This spring drives a music box movement, 50,000 of which are built a year. It lies round an upright arbor of 5 mm diameter, in a barrel of 17.08 mm bore. From the floor under the spring, the barrel's roof is at 8.84 mm, with a 0.7 mm radius in its corner. A headed stud on the arbor and another in the barrel's wall hold the ends; both stand 4.05 mm above the floor, with necks of 1.2 mm and heads of 1.6 mm. The arbor winds anticlockwise, seen from above. Assembly leaves 2.75 turns of preload, and stops then allow 3.11 turns more. The torque must be at least 15 N·mm at the bottom and at most 45 N·mm at the top. It runs greased.

Height settles the width first. The barrel's straight wall ends 8.84 − 0.7 = 8.14 mm above the floor; a strip 8 mm wide, centred on the studs, ends at 8.05 mm and stays clear of the corner.

The strip is tempered spring steel, 0.15 mm thick and 433 mm long. Each turn adds 2π × 205,000 × (8 × 0.15³ / 12) / 433 = 6.7 N·mm. The preload gives 18 N·mm and the full 5.86 turns give 39 N·mm, both within the limits. The bending stress is then 6 × 39 / (8 × 0.15²) = 1,300 MPa, a strain of 0.64%.

These sums count from a slack coil. The model shows the spring with the preload in, at 12.5 turns, so the strip must be coiled to a set that leaves it slack at 12.5 − 2.75 = 9.75 turns. The top stop then brings it to 15.6. Wound solid on the arbor, the strip would reach a radius of √(2.5² + 433 × 0.15 / π) = 5.19 mm, which is 17.9 turns, so it stays free. A spring set to the drawn shape would need 12.5 + 5.86 = 18.4 turns, and would bind before the stop.

Each end has a round eye of 1.65 mm, which slips over a 1.6 mm head and pulls on the neck behind it. The eyes are punched while the strip is straight. The coil runs clockwise from its inner end, so that the arbor's turning draws it in.

The model, in OpenSCAD:

```openscad
/*
Mainspring, as it lies in the barrel with the preload in. Z = 0 is its lower edge, 0.05 mm above the floor.
*/

$fn = 96;

BARREL_T = 0.76;
BARREL_R = 9.3;
SPRING_T = 0.15;
SPRING_W = 8;
SPRING_COILS = 12;
SPRING_TURN = 200;
HOOK_NECK = 1.2;
HOOK_HEAD = 1.6;
HOOK_TURN = 45;
CORE_D = 5;
SPRING_R = [(CORE_D + SPRING_T) / 2 + 0.02, BARREL_R - BARREL_T - SPRING_T / 2 - 0.02];
ARBOR_TURN = -56;
ARC_STEPS = 72; // segments per half turn

// The half turns of the coil, clockwise from the inner end: centre, radius, start angle.
function spring_arcs() =
    let (step = (SPRING_R[1] - SPRING_R[0]) / SPRING_COILS / 2)
    [for (k = [0 : 2 * SPRING_COILS]) [[step * (k % 2), 0], SPRING_R[0] + k * step, 180 * (k % 2)]];

// One side of the strip, from the inner end to the outer end.
function spring_side(offset) = concat(
    [for (arc = spring_arcs(), i = [0 : ARC_STEPS - 1])
        let (a = arc[2] - 180 * i / ARC_STEPS)
        arc[0] + (arc[1] + offset) * [cos(a), sin(a)]],
    [[-SPRING_R[1] - offset, 0]]
);

function reversed(list) = [for (i = [len(list) - 1 : -1 : 0]) list[i]];

function degrees(radians) = radians * 180 / PI;

EYE_D = HOOK_HEAD + 0.05;

// radius, turn, diameter
function spring_eye(r, turn, side) =
    [r, turn - SPRING_TURN + side * degrees((EYE_D - HOOK_NECK) / 2 / r), EYE_D];

SPRING_EYES = [
    spring_eye(SPRING_R[0], ARBOR_TURN + 180, -1),
    spring_eye(SPRING_R[1], HOOK_TURN, 1)
];

module ring(radius) {
    linear_extrude(SPRING_W)
        difference() {
            circle(r = radius + SPRING_T * 0.7);
            circle(r = radius - SPRING_T * 0.7);
        }
}

module eye(radius, turn, d) {
    intersection() {
        rotate([0, 0, turn])
            translate([radius, 0, SPRING_W / 2])
                rotate([0, 90, 0])
                    cylinder(d = d, h = 3, center = true);
        ring(radius);
    }
}

module spring() {
    difference() {
        // out along the inner side of the strip, back along the outer side
        linear_extrude(SPRING_W)
            polygon(concat(spring_side(-SPRING_T / 2), reversed(spring_side(SPRING_T / 2))));

        for (e = SPRING_EYES)
            eye(e[0], e[1], e[2]);
    }
}

spring();
```
